Wanted: the swivelling holder for a floor robot's front wheel. Take the swivel axis as x = 0, forward positive, and the floor as z = 0.

The wheel is 30 mm across and 14 mm wide. It turns on a 3 mm steel pin, knurled at one end, at x -9.5, z 15. A 5 mm steel stem with a knurl comes up from below; its head is 8 mm across and 1.5 mm thick. Above, a thrust washer of 8 mm outside diameter has its underside at z 34.5. Everything turns endlessly inside a round well of radius 25.2 at its roof, z 35, and 25.6 at its mouth, z 11.

In the worst case the whole laden robot, 41 N, lands on this wheel. Hair and grit come up from the floor and should be kept from the stem. We build 50,000 robots a year with one each.

With 41 N on a pin 9.5 mm behind the stem, the fork sees bending and small bearing areas. Glass-filled nylon moulded in one piece suits both, and it grips knurls well.

A disc 2.2 mm thick and 48.2 mm across nearly fills the well, leaving just over 1 mm all round, and a 5 mm skirt below its rim makes the way to the stem longer for hair. The hub rises to the washer and gives the stem 3.7 mm of grip in a 4.97 mm bore.

Two cheeks, 2.8 mm thick at the root, stand 14.4 mm apart. At the pin, draft leaves about 2.5 mm, so the pressure is 41/(2 × 2.5 × 3) = 2.7 MPa. The eyes measure 2.97 mm to hold the pin, with 3 mm of material below them. The disc's underside clears the wheel by 0.8 mm. One side pin in the mould forms both eyes in line.

The model, in build123d:

```python
"""Caster fork."""

import math
from contextlib import contextmanager
from build123d import *

DRAFT, TALL = 1.0, 0.6  # degrees: on short faces, on tall ones
WALL = 2.2
PIN_SEAT = 2.97
SIDES = (1, -1)  # left, right
CASTER_WELL_R = 25.6
CASTER_ROOF = 35
CASTER_D, CASTER_W, TRAIL, STEM_D = 30, 14, 9.5, 5
ACROSS_Y = Plane.XZ


@contextmanager
def extruded(start, end, draft=DRAFT, mode=Mode.ADD, plane=Plane.XY):
    """Opens a sketch at start and extrudes it to end. It narrows on the way by draft, or widens if that is negative."""
    base = plane.offset(start)
    with BuildSketch(base) as sketch:
        yield sketch
    way = base.z_dir * math.copysign(1, end - start)
    solids = extrude([base * face for face in sketch.sketch_local.faces()], amount=abs(end - start), dir=way, mode=Mode.PRIVATE).solids()
    if draft:
        flanks = [[face for face in solid.faces() if abs(face.normal_at().dot(way)) < 0.5] for solid in solids]
        solids = [solid.draft(faces, Plane(base.origin, z_dir=way), draft) for solid, faces in zip(solids, flanks)]
    add(solids, mode=mode)


def removed(start, end, draft=DRAFT, plane=Plane.XY):
    return extruded(start, end, draft, Mode.SUBTRACT, plane)


def outline(*corners, mode=Mode.ADD):
    """A polygon in the open sketch; a third number rounds that corner."""
    with BuildSketch(mode=Mode.PRIVATE) as sketch:
        Polygon(*(corner[:2] for corner in corners), align=None)
        for corner in corners:
            if len(corner) > 2:
                fillet(sketch.vertices().sort_by_distance(corner[:2])[0], corner[2])
    add(sketch.sketch, mode=mode)


def revolved(*corners, at=(0, 0), mode=Mode.ADD):
    """A profile of (radius, z) turned about an upright axis."""
    with BuildSketch(Plane.XZ.shift_origin((at[0], 0, 0)).offset(-at[1])) as sketch:
        outline(*corners)
    revolve(sketch.sketch.faces(), Axis((*at, 0), (0, 0, 1)), mode=mode)


def span(x0, x1, y0, y1, radius=0, mode=Mode.ADD):
    """A rectangle between two x and two y."""
    with Locations(((x0 + x1) / 2, (y0 + y1) / 2)):
        if radius:
            RectangleRounded(abs(x1 - x0), abs(y1 - y0), radius, mode=mode)
        else:
            Rectangle(abs(x1 - x0), abs(y1 - y0), mode=mode)


def discs(points, d, mode=Mode.ADD):
    with Locations(*points):
        Circle(d / 2, mode=mode)


def holes(points, d, start, end, draft=0, plane=Plane.XY):
    with removed(start, end, draft, plane):
        discs(points, d)


FORK_Z = CASTER_D + 0.8
THRUST_T = 0.5

with BuildPart() as fork:
    r, top, gap, seat = CASTER_WELL_R - 1.5, FORK_Z + WALL, CASTER_W / 2 + 0.2, CASTER_ROOF - THRUST_T
    revolved((STEM_D / 2 - 0.015, FORK_Z), (r - 2, FORK_Z), (r - 1.9, FORK_Z - 5), (r, FORK_Z - 5), (r - 0.15, top, 2), (5, top), (4, seat), (STEM_D / 2 - 0.015, seat))  # it grips the stem's knurl
    with BuildPart():
        with extruded(FORK_Z, 5, TALL):
            for side in SIDES:
                span(-TRAIL - 9, 12, side * gap, side * (gap + 2.8))
        with extruded(-r, r, 0, Mode.INTERSECT, ACROSS_Y):
            low = CASTER_D / 2 - 4.5
            outline((-TRAIL - 8, FORK_Z), (-TRAIL - 4, low, 3.5), (-TRAIL + 3, low, 3.5), (10, FORK_Z))
    holes([(-TRAIL, CASTER_D / 2)], PIN_SEAT, -12, 12, plane=ACROSS_Y)

result = fork.part
```
